- 40,000 a year, for the tip of a lifting arm in a roof vent.
- The stud slides along a plastic rail in the lid and pulls the lid shut. It also meets the rail's end when the lid is fully open.
- Datum: the arm's face on the rail side.
- Arm: 3 mm thick steel, hole 4.1 mm.
- Rail: from 0.6 to 3.8 mm off the datum, its edge 3.65 mm from the stud's axis.
- The lid goes on over the stud through a keyhole 13 mm wide, which ends 7.5 mm off the datum.
- On the arm's other face there is 2.5 mm of room.
- Load: 73 N pulling on the rail, 120 N at its end.
- Must not come loose in road vibration. Damp air, -20 to 70 °C.

The stud has to stay in the arm for good and hold the rail behind a head. Cold-headed C10C steel does both: it forms without cutting, and its soft tail can be riveted over. Zinc plating protects it.

The shank is 7 mm across, which leaves 0.15 mm to the rail. It is 4.5 mm long, so the head stands 0.7 mm clear of the rail's back. The head is 11 mm across and 2.2 mm thick. It passes the 13 mm keyhole and overlaps the rail by about 2 mm.

The 4 mm tail fills the arm's hole and ends in a rivet head 6 mm across and 1.5 mm high, inside the 2.5 mm of room. At the rail's end, 120 N acts about 2.2 mm from the arm. Even if the tail alone took the bending, that is 264 / 6.3 = 42 MPa.

CAD program (CadQuery, mm):

```python
"""Follower stud."""

import cadquery as cq

ARM_T = 3
STUD_D, STUD_L, STUD_HEAD_D, STUD_HEAD_H, RIVET_D, RIVET_HEAD = 7, 4.5, 11, 2.2, 4, (6, 1.5)
riveted = True

head_d, head_h = RIVET_HEAD
stud = (
    cq.Workplane("XY")
    .circle(STUD_D / 2)
    .extrude(STUD_L)
    .faces(">Z")
    .workplane()
    .circle(STUD_HEAD_D / 2)
    .extrude(STUD_HEAD_H)
    .edges(cq.selectors.RadiusNthSelector(-1))
    .fillet(0.5)
)
shank_l = ARM_T if riveted else ARM_T + head_h * (head_d / RIVET_D) ** 2
stud = stud.union(cq.Workplane("XY").circle(RIVET_D / 2).extrude(-shank_l))
if riveted:
    stud = stud.union(
        cq.Workplane("XY", origin=(0, 0, -ARM_T - head_h)).circle(head_d / 2).extrude(head_h)
    )

result = stud
```
